This part joins a robot's welded pedestal to its cast base. Positions are in mm from the pedestal's centre.

- Below: four 80 mm square tubes, centred at (±128, ±128), are welded to it. So are four slanting braces of 40 mm square tube, whose tops are centred at (±128, 63) and (-63, ±128).
- Above: a cast base, 420 mm square and hollow within a 360 mm circle. Eight M20 bolts come down at (±186, ±154) and (±154, ±186), and reach 29 mm below the base's underside.
- The base must sit flat after the welding.
- A hand must reach up through the part to a cable clamp above (-150, -28).
- A gasketed cover, 236 × 120 mm, centred at (-68, -26), closes that way from below. Its six M6 screws stand at x = -175, -68 and 39, y = -77 and 25.
- An emergency stop tips the base with 12.7 kN m.
- Foam dust all round. 300 a year.

Welding will pull any plate out of flat, so I start with 25 mm S235, laser-cut to 428 mm square, and face it to 24 mm once the pedestal is welded. Only the area outside a 280 mm circle is faced. The base is hollow inside that. The welded pedestal is bolted to the mill by its floor plate, through the holes for its M20 floor anchors. Four of the cover's own holes are drilled through at 5 mm before tapping. They pass only M4 screws, with nothing under the plate to hold to, and must not be used to hold the work.

The M20 threads are tapped right through, which gives 24 mm or 1.2 diameters. Four bolts on one side, about 340 mm from the opposite four, share 12.7 / 0.34 = 37 kN, some 9 kN each. Tipping across a corner is worse: two bolts, about 480 mm from the opposite two, share 12.7 / 0.48 = 26 kN, or 13 kN each. That is still little for an M20.

The hand opening is 200 × 84 mm with 20 mm corners. It leaves an 18 mm rim above the cover for the gasket. But the cover's edge at y = -86 is only 2 mm from the tube at (-128, -128), and the tube's fillet weld takes about 4 mm, so with a straight edge gasket and cover would lie on the weld and let dust in. I therefore ask the cover's designer to notch both along that edge, 5 mm deep from x = -170 to -86. That clears the weld by 3 mm along the tube's face and by 2 mm round its corners, which have a radius of 8 mm, and leaves a 13 mm rim there. The six M6 threads are tapped 12 mm deep from below.

The model, in CadQuery:

```python
"""Top plate."""

import math
import cadquery as cq

CENTRE = (0, 0)


def corners(u, v, at=CENTRE):
    return [(at[0] + a * u, at[1] + b * v) for a, b in ((-1, -1), (1, -1), (1, 1), (-1, 1))]


PITCH = {3: 0.5, 4: 0.7, 5: 0.8, 6: 1, 8: 1.25, 10: 1.5, 12: 1.75, 20: 2.5}
TAP_DRILL = {3: 2.5, 4: 3.3, 5: 4.2, 6: 5, 8: 6.8, 10: 8.5, 12: 10.2, 20: 17.5}
PLATE_W = 420
TOP_T = 24
TOP_STOCK = 25
HATCH_AT = (-68, -26)
HAND_HOLE = (100, 42)
BASE_BOLTS = corners(186, 154) + corners(154, 186)  # M20
HATCH_SCREWS = [(HATCH_AT[0] + u, HATCH_AT[1] + v) for u in (-107, 0, 107) for v in (-51, 51)]  # M6

MILL_HOLES = [at for at in HATCH_SCREWS if math.hypot(*at) < 130]  # these four are drilled right through before they are tapped
BLIND_HOLES = [at for at in HATCH_SCREWS if at not in MILL_HOLES]

plate = (
    cq.Workplane("XY")
    .rect(PLATE_W + 8, PLATE_W + 8)
    .extrude(TOP_STOCK)
    .edges("|Z")
    .fillet(6)
)
hand_hole = (
    cq.Workplane("XY")
    .center(*HATCH_AT)
    .rect(2 * HAND_HOLE[0], 2 * HAND_HOLE[1])
    .extrude(TOP_STOCK)
    .edges("|Z")
    .fillet(20)
)
plate = plate.cut(hand_hole)

# Drilled through
plate = plate.cut(
    cq.Workplane("XY").pushPoints(MILL_HOLES).circle(TAP_DRILL[6] / 2).extrude(TOP_STOCK)
)

# A round face; inner is left alone
plate = plate.cut(
    cq.Workplane("XY", origin=(0, 0, TOP_T)).circle(610 / 2).circle(280 / 2).extrude(TOP_STOCK - TOP_T)
)

# Tapped holes; blind ones are drilled two pitches deeper
plate = plate.cut(cq.Workplane("XY").pushPoints(BASE_BOLTS).circle(20 / 2).extrude(TOP_T))

core = TAP_DRILL[6] / 2
depth = 12 + 2 * PITCH[6]
drill = (
    cq.Workplane("XZ")
    .polyline([(0, 0), (core, 0), (core, depth), (0, depth + core / math.tan(math.radians(70)))])
    .close()
    .revolve(360, (0, 0, 0), (0, 1, 0))
)
for x, y in BLIND_HOLES:
    plate = plate.cut(drill.translate((x, y, 0)))
plate = plate.cut(cq.Workplane("XY").pushPoints(HATCH_SCREWS).circle(6 / 2).extrude(12))

result = plate
```
